- Lets a crane or loader lift a tractor's 350 kg exchange battery out of its usual place.
- Datum: y from the box's centre line, z from the underside of its lid.
- Box sides: inner faces at y ±516; they hang on this piece.
- Lid: 2 mm sheet, lies on it and can have slots.
- Lifting points, in pairs: y ±116 at z 59 for hooks up to 32 mm thick; y ±219 at z 33 and y ±408 at z 27 for shackle pins up to 18 mm.
- Any one pair may carry the whole battery.
- Room below the lid: 100 mm; power cables pass beneath.
- Rain on top; 100 a year.

The inner pair is the worst case: half the battery, 1.7 kN, hangs at each end, 400 mm outside the hook. That bends the bar by 0.69 kN m. A strip 70 mm deep and 8 mm thick then sees 105 MPa, and 210 if the crane jerks and doubles the load. S355 yields at 355.

Bar and eyes are one flat piece, laser-cut, so no weld lies between hook and bar. It spans the full 1,032 mm and is welded to both sides. The six eyes stand up through slots in the lid.

The inner eyes are 68 mm wide round openings of 36 × 44 mm, the others 48 mm wide round 20 × 28 mm. The upright slots leave a hook room to tilt. Beside each opening 14 to 16 mm of steel remain.

The part in build123d (millimetres):

```python
"""Lifting bar. Spans the box under its lid; its eyes stand up through the lid.
Here z counts from the ground under the tractor; the lid's underside lies at BOX_TOP."""

import math
from build123d import *

WALL = 8
SIDES = (-1, 1)  # left, right
BOX_W = 516
BOX_TOP = 1143
EYES = [(116, 1202, 34, 18), (219, 1176, 24, 10), (408, 1170, 24, 10)]
CUT = Mode.SUBTRACT


def rounded(points, closed=True):
    """Lines through (u, v) points, with an arc at each point that has a radius as its third number."""
    corners, edges, ends = [Vector(*p[:2]) for p in points], [], []
    for k, (here, point) in enumerate(zip(corners, points)):
        if len(point) < 3:
            ends.append((here, here))
            continue
        back, on = (corners[k - 1] - here).normalized(), (corners[(k + 1) % len(corners)] - here).normalized()
        half, r = math.radians(back.get_angle(on)) / 2, point[2]
        ends.append((here + back * (r / math.tan(half)), here + on * (r / math.tan(half))))
        edges.append(Edge.make_three_point_arc(ends[-1][0], here + (back + on).normalized() * (r / math.sin(half) - r), ends[-1][1]))
    runs = zip(ends, ends[1:] + ends[:closed])
    return Wire(edges + [Edge.make_line(a[1], b[0]) for a, b in runs if (a[1] - b[0]).length > 1e-6])


def outline(points, mode=Mode.ADD):
    turn = sum(a[0] * b[1] - a[1] * b[0] for a, b in zip(points, [*points[1:], points[0]]))
    add(Face(rounded(points if turn > 0 else points[::-1])), mode=mode)


def both_sides(points):
    """A whole outline from its half at u >= 0."""
    return [*points, *[(-p[0], *p[1:]) for p in reversed(points) if p[0]]]


with BuildPart() as bar:
    with BuildSketch(Plane.YZ):
        outline(both_sides([(BOX_W, BOX_TOP - 70), (BOX_W, BOX_TOP)]))
        for y, z, r, hole in EYES:
            for s in SIDES:
                outline([(s * y - r, BOX_TOP), (s * y + r, BOX_TOP), (s * y + r, z + r, r), (s * y - r, z + r, r)])
                with Locations((s * y, z - 4)):
                    SlotOverall(2 * hole + 8, 2 * hole, rotation=90, mode=CUT)
    extrude(amount=WALL / 2, both=True)

result = bar.part
```
